Design the wearing part of a vacuum lifting cup: it seals on flat sheet and supports it. Users change it by hand, without tools.

It fits a metal plate. Heights run up from the plate's underside, diameters about its centre:
- rim 163 mm, edges rounded 3 mm below and 2.5 mm above, up to a step at 13 mm
- groove in the step, 133 to 142 mm, floor at 4.5 mm; top face inside it at 14.5 mm
- underside recess 57 mm across, 1.5 mm deep; in it a groove 45 mm across, floor at 5 mm, round a 25 mm boss
- air outlet through the boss; second port, 13 mm wide, 36 mm off centre, which must see the vacuum.

At 0.6 bar the cup should pull 1,870 N and carry 466 N sideways. It must take up 6 mm of sheet height within a 240 mm circle. Sheets are clean, -20 to 130 °C, and must not be marked dark. Yearly need: 1,500.

Unpigmented silicone stands the heat and leaves no dark filler on the sheet. The ring is compression moulded round a loose core and stretched off it by hand, so collar and bead are only about 3 mm thick.

At 0.6 bar, 1,870 N needs a 199 mm circle; the lip is 210 mm. It gives 7.5 mm of travel before the sheet lands on 24 pads, which also carry the side load. Eight grooves, 8 mm wide, keep the air moving between them. The inner edge at the lip's root stops 0.5 mm short of the pads, so the room under the lip stays open to the pump.

The pocket is 160.2 mm, so it grips the rim by 2.8 mm. A hook 4.3 mm wide and 8 mm long hangs in the step's groove. A hub with a 23.8 mm bore grips the boss and holds up the 1.5 mm floor. A 16 mm window opens the second port.

I expect the soft lip to peel at about 1,550 N, short of the target by 320 N, or 17%. So at 0.6 bar this ring must not be rated for 1,870 N. That pull takes a vacuum of 0.75 bar: the peeling load rises roughly with the vacuum, to 1,550 × 0.75 / 0.6 = about 1,940 N.

I know no lip that surely cures this on the given plate. At 0.6 bar the atmosphere holds 1,250 N on the 163 mm plate itself, so the lip adds only 300 N, or 36% of the 830 N that bear on it. At that share, a lip filling the whole 240 mm circle would add 530 N, and 1,780 N is still too little. A stiffer lip would have to hold twice as much as this one and still fold flat, which I can't show by sums.

The lead engineer must therefore choose: run the cup at 0.75 bar, or keep 0.6 bar and have plate and ring drawn anew. A plate of about 180 mm with a 230 mm lip would hold 1,530 + 0.36 × 970 = about 1,880 N, with next to nothing in hand.

The model, in CadQuery:

```python
"""Sealing ring, drawn as moulded. Heights run up from the free lip's edge; the plate's underside is at z = 10.5."""

from math import radians, tan
import cadquery as cq

stroke = 7.5  # until the workpiece lands on the pads
pad_h = 1.5
floor_t = 1.5
plate_t = 14.5
floor_z = stroke + pad_h
plate_z = floor_z + floor_t
top_z = plate_z + plate_t
port_y = 36
plate_d = 163  # it fills the collar and backs the lip's root
face_d = 133  # the bare top face
step_depth = 1.5  # seat of the ring's bead
hook_groove_w, hook_groove_depth = 4.5, 8.5  # in the step, round the top face: the bead's hook hangs in it
rim_r, rim_lead_r = 2.5, 3  # the rim's upper edge, and the lower one that leads the ring on
dish_d, dish_depth = 57, 1.5
hub_groove_depth = 5
boss_d = 25
step_z = top_z - step_depth
hook_groove_d = face_d + 2 * hook_groove_w
lip_d, lip_edge_t, lip_land = 210, 1, 0.8
lip_root_z, lip_blend_r = 14, 3  # where the lip's back meets the collar
collar_d, collar_r = 167, 4.5
bead_proud = 1.5  # the bead swells above the top face, round on both sides
crease_z, crease_r, crease_depth = 21, 1, 0.4  # fine groove between bead and collar
rim_grip, boss_grip = 2.8, 1.2  # so much smaller than the plate: the stretched collar grips and seals, and the hub holds the floor up
hook_play, hook_lead_r = 0.2, 1  # beside the hook, which lets the air out of its groove, and the round of its tip
tip_clear = 0.5  # hook and hub stay so far off the floors of their grooves
inner_edge_d, inner_edge_w = 162, 3
inner_edge_gap = 0.5  # the pads land first, so the room under the lip stays open to the pump
recess_d, recess_floor_d = 58, 52
hub_d = 43  # it touches only the boss, so no air is shut in behind it
hub_chamfer, hub_lead_l, hub_lead_angle = 1.2, 2, 20  # lead-ins outside and in its bore
hub_proud = 0.5
wedge_d, wedge_h, wedge_edge_r = 42, 0.5, 0.3  # the low pads on the hub, height
window_d, window_clear_d = 16, 20  # opening at the auxiliary port, and the pads' setback round it
pad_rows = [(115, 152), (80, 103), (59, 73)]  # inner and outer diameters
grooves, groove_w = 8, 8
pad_corner_r, wedge_corner_r = 1.5, 2
soft_r = 0.5
collar_z = top_z + bead_proud
recess_z = floor_z + dish_depth
hub_z = recess_z - hub_proud
bead_d, hub_bore_d = face_d - rim_grip, boss_d - boss_grip


def half_section(*corners):
    """A face to revolve about z, through (radius, height) corners; a third number rounds that corner."""
    points = [corner[:2] for corner in corners]
    sketch = cq.Sketch().polygon(points + points[:1])
    for r, z, radius in (corner for corner in corners if len(corner) == 3):
        sketch.reset().vertices(cq.selectors.NearestToPointSelector((r, z, 0))).fillet(radius)
    return sketch.reset()


pocket_r, hook_r = (plate_d - rim_grip) / 2, (hook_groove_d - rim_grip) / 2 - hook_play
hub_top_z, hook_z, inner_edge_z = plate_z + hub_groove_depth - tip_clear, step_z - hook_groove_depth + tip_clear, stroke + inner_edge_gap
section = half_section(
    # Hub, and the pocket for the plate
    (hub_bore_d / 2, hub_top_z - hub_lead_l),
    (hub_bore_d / 2 + hub_lead_l * tan(radians(hub_lead_angle)), hub_top_z, soft_r),
    (hub_d / 2 - hub_chamfer, hub_top_z),
    (hub_d / 2, hub_top_z - hub_chamfer),
    (hub_d / 2, plate_z + dish_depth, soft_r),
    (dish_d / 2 - dish_depth, plate_z + dish_depth),
    (dish_d / 2, plate_z),
    (pocket_r, plate_z, rim_lead_r),
    (pocket_r, step_z, rim_r),
    # Hook, bead and collar
    (hook_r, step_z, soft_r),
    (hook_r, hook_z, hook_lead_r),
    (bead_d / 2, hook_z, hook_lead_r),
    (bead_d / 2, collar_z, collar_r),
    (collar_d / 2, collar_z, collar_r),
    # Lip
    (collar_d / 2, lip_root_z, lip_blend_r),
    (lip_d / 2, lip_edge_t),
    (lip_d / 2, 0, soft_r),
    (lip_d / 2 - lip_land, 0),
    # Inner edge
    (inner_edge_d / 2 + inner_edge_w / 2, floor_z, soft_r),
    (inner_edge_d / 2 + inner_edge_w / 6, inner_edge_z, soft_r),
    (inner_edge_d / 2 - inner_edge_w / 6, inner_edge_z, soft_r),
    (inner_edge_d / 2 - inner_edge_w / 2, floor_z, soft_r),
    # Centre recess, in which the grooves meet
    (recess_d / 2, floor_z),
    (recess_floor_d / 2, recess_z),
    (hub_d / 2 + hub_proud, recess_z),
    (hub_d / 2, hub_z),
    (hub_bore_d / 2, hub_z, soft_r),
)
ring = cq.Workplane("XZ").placeSketch(section).revolve(360, (0, 0, 0), (0, 1, 0))

# Crease round the collar
crease = (
    cq.Workplane("XZ")
    .moveTo(collar_d / 2 - crease_depth + crease_r, crease_z)
    .circle(crease_r)
    .revolve(360, (0, 0, 0), (0, 1, 0))
)
ring = ring.cut(crease)

# Three rows of pads, parted by the radial grooves and set back from the auxiliary port
pad_sketch = cq.Sketch()
for inner_d, outer_d in pad_rows:
    pad_sketch.circle(outer_d / 2).circle(inner_d / 2, mode="s")
pad_sketch = (
    pad_sketch
    .parray(plate_d / 4, 0, 360, grooves).rect(plate_d / 2, groove_w, mode="s").reset()
    .push([(0, port_y)]).circle(window_clear_d / 2, mode="s").reset()
    .vertices().fillet(pad_corner_r).reset()
)
pads = (
    cq.Workplane("XY", origin=(0, 0, floor_z))
    .placeSketch(pad_sketch)
    .extrude(-pad_h)
    .faces("<Z").edges().fillet(soft_r)
)
ring = ring.union(pads)

# Wedges on the hub, between which the grooves run on to the bore
wedge_sketch = (
    cq.Sketch()
    .circle(wedge_d / 2)
    .parray(plate_d / 4, 0, 360, grooves).rect(plate_d / 2, groove_w, mode="s").reset()
    .vertices().fillet(wedge_corner_r).reset()
)
wedges = (
    cq.Workplane("XY", origin=(0, 0, hub_z))
    .placeSketch(wedge_sketch)
    .extrude(-wedge_h)
    .faces("<Z").edges().fillet(wedge_edge_r)
)
ring = ring.union(wedges)

# Window for the auxiliary port, through which the floor's back is evacuated too
port_plane = cq.Plane(origin=(0, port_y, floor_z), xDir=(1, 0, 0), normal=(0, 0, -1))
ring = (
    ring.copyWorkplane(cq.Workplane(port_plane))
    .pushPoints([(0, 0)])
    .cskHole(window_d, window_d + floor_t, 90)
)

result = ring
```
